Wanted: the front wall of a pump's inverter box, which also holds its side cover's front edge. Datum: lower front corner, motor's side; x away from the motor, y rearwards, z up, in mm.

- The frame is a channel with its wall's inner face at x 1.5 and its floor and roof at z 0 and 181. Its tabs offer M3 nuts behind y 1.5, at x 24 and 92, z 10 and 171.
- The side cover is a flat sheet with its inner face at x 112.5. Its M3 screws come in along x at y 10, z 27 and 154, and need threads.
- A 7 mm driver must still reach circuit-board screws along x, at y/z 12/13, 12/167, 14/100 and 14/140.
- A warm oil case stands at least 6.5 mm in front. A glued rubber buffer, 6 across, faces it at x 106, z 170.
- IP20, earthed; 3,000 a year.

One bend does both jobs: a flat wall closes the front, and a lip along its edge carries the side cover. I cut it from 1.5 mm stainless 304 by laser and fold it. Left unpainted, it makes earth contact at its screws.

The wall starts at x 1.7, which leaves 0.2 mm beside the frame, and covers the ends of floor and roof. It has no air slots, because the warm oil case stands right in front. The bend begins at x 109.5, so the buffer, which ends at 109, still sits on flat metal.

The lip reaches back to y 16. Its two 4.2 mm holes take press-in M3 nuts, with 3.9 mm of metal left to the edge.

A lip that deep would hide the four board screws at y 12 and 14. Four notches, 9 mm wide and 8 mm deep, open it at their heights and let the driver through.

The part in CadQuery (millimetres):

```python
"""Front panel."""

import math
import cadquery as cq

BOX_W, BOX_H, SHEET, BEND_R, SEAM = 114, 181, 1.5, 1.5, 0.2
FOLD = SHEET + BEND_R
TAB_SCREW = 10
TAB_XS = (24, 92)
LIP = 16
CLINCH_HOLE = 4.2
FRONT_SCREWS = [(x, z) for x in TAB_XS for z in (TAB_SCREW, BOX_H - TAB_SCREW)]
SIDE_SCREWS = [(TAB_SCREW, z) for z in (27, BOX_H - 27)]  # the cover's front two; two more hold its rear edge
BOARD_AT = (12, 7, 8)
BOARD_H = 164
MODULE_AT = (44, 112)
SINK_L = 50
BOARD_SCREWS = [5, BOARD_H - 5]
POSTS = [MODULE_AT[1] + j * (SINK_L / 2 - 5) for j in (-1, 1)]

# An end wall of the box, with a lip for the cover.
bend_x = BOX_W - SHEET - FOLD
c45 = math.sqrt(0.5)

wall = cq.Workplane("XY").box(bend_x - SHEET - SEAM, SHEET, BOX_H, centered=False).translate((SHEET + SEAM, 0, 0))

# A bend and its flat leg
lip = (
    cq.Workplane("XY", origin=(0, 0, FOLD))
    .moveTo(bend_x, 0)
    .threePointArc((bend_x + FOLD * c45, FOLD - FOLD * c45), (bend_x + FOLD, FOLD))
    .lineTo(bend_x + FOLD, LIP)
    .lineTo(bend_x + BEND_R, LIP)
    .lineTo(bend_x + BEND_R, FOLD)
    .threePointArc((bend_x + BEND_R * c45, FOLD - BEND_R * c45), (bend_x, SHEET))
    .close()
    .extrude(BOX_H - 2 * FOLD)
)

# notches let a driver reach the board's screws
notches = (
    cq.Workplane("YZ", origin=(BOX_W, 0, 0))
    .pushPoints([(LIP, BOARD_AT[2] + v) for v in BOARD_SCREWS + POSTS])
    .slot2D(LIP, 9)
    .extrude(-2 * FOLD)
)

front_holes = cq.Workplane("XZ").pushPoints(FRONT_SCREWS).circle(3.6 / 2).extrude(-SHEET)
lip_holes = (
    cq.Workplane("YZ", origin=(BOX_W - SHEET, 0, 0))
    .pushPoints(SIDE_SCREWS)
    .circle(CLINCH_HOLE / 2)
    .extrude(-SHEET)
)

result = wall.union(lip).cut(notches).cut(front_holes).cut(lip_holes)
```
